The roof of our air shower is bolted between two side cases. We need the strip that closes the top of the left case's chamber wall and takes those bolts.

Positions are from the wall's centreline and the site floor. The wall's 1 mm posts leave 750 mm between them. The case's lid tops out at 2250, with a 20 mm flange behind the strip. At height 2200 sit four M6 weld nuts with 7.9 mm pilots, at ±230 and ±340, and two cable grommets for 40 mm holes, at ±170. At height 2114 sit four M5 standoffs with 6.9 mm pilots, at ±81.4 and ±244.2; they hold a wall panel whose gasket bears from 2093 to 2105. Below that, leave the opening free for service.

The roof weighs about 25 kg and hangs on eight screws, four of them here. The chamber side is wiped with isopropanol. Yearly need: 500.

Roof, gasket and posts all meet this strip in one plane, so it is a flat plate with no bends: 750 x 160 x 1 mm, laser-cut from 304. It fills the space between the posts, flush with them, and the gasket runs across the joints without a step.

The lower edge is at 2090, only 3 mm below the gasket. Higher, the gasket would lose its seat; lower, the service opening would shrink for nothing. The upper edge needs no fold of its own, since the lid's flange lies behind it.

The weld nuts get 8 mm holes and the standoffs 7 mm, so that their pilots drop in and place them for welding. The cable ways are 40 mm, as the grommets ask.

Each roof screw carries 25 x 9.81 / 8 = 31 N. On an 8 mm hole in 1 mm sheet that is 4 MPa of bearing pressure, so nothing thicker is needed.

The model, in build123d:

```python
"""Left head rail, drawn about its middle, which lies 2170 above the floor; y points up and z toward the chamber."""

from build123d import *

HEIGHT = 2250
SKIN_T = 1
WELD_NUT = {5: (7, 10, 4), 6: (8, 11, 5)}
STANDOFF_D = {3: 4.2, 5: 7}
OPENING_W = 750
HEAD_RAIL = (2090, HEIGHT)
PANEL_W = 840
PANEL_EDGE = 13
GRILLE_PANEL, NOZZLE_PANEL, SERVICE_FIELD = (46, 633, 2, 2), (637, 1643, 6, 6), (1617, 2127, 6, 3)  # from, to, fixings across and up
ROOF_H = 100
ROOF_MID = HEIGHT - ROOF_H / 2
ROOF_BOLTS = [(side * x, 0) for side in (-1, 1) for x in (230, 340)]
WAY_X, WAY_D = 170, 40  # cable ways into the side cases
ON = (Align.CENTER, Align.CENTER, Align.MIN)


def middle(span):
    return (span[0] + span[1]) / 2


def panel_fixings(panel):
    """Fixings round the edge of a wall panel, at their heights above the floor."""
    low, high, across, up = panel
    width, height = PANEL_W - 2 * PANEL_EDGE, high - low - 2 * PANEL_EDGE
    return [(width * (i / (across - 1) - 0.5), low + PANEL_EDGE + height * j / (up - 1))
            for j in range(up) for i in range(across) if i in (0, across - 1) or j in (0, up - 1)]


RIGHT_FIXINGS = panel_fixings(GRILLE_PANEL) + panel_fixings(NOZZLE_PANEL)
LEFT_FIXINGS = RIGHT_FIXINGS + [p for p in panel_fixings(SERVICE_FIELD) if p not in RIGHT_FIXINGS]


def wall_rail(span, standoffs=LEFT_FIXINGS):
    holes = [(x, y - middle(span)) for x, y in standoffs if abs(x) < OPENING_W / 2 and span[0] < y < span[1]]
    with BuildPart() as rail:
        Box(OPENING_W, span[1] - span[0], SKIN_T, align=ON)
        if holes:
            with Locations(*holes):
                Hole(STANDOFF_D[5] / 2)
    return rail.part


standoffs = LEFT_FIXINGS

rise = ROOF_MID - middle(HEAD_RAIL)
with BuildPart() as rail:
    add(wall_rail(HEAD_RAIL, standoffs))
    with Locations(*[(x, rise + y) for x, y in ROOF_BOLTS]):
        Hole(WELD_NUT[6][0] / 2)
    with Locations((-WAY_X, rise), (WAY_X, rise)):
        Hole(WAY_D / 2)

result = rail.part
```
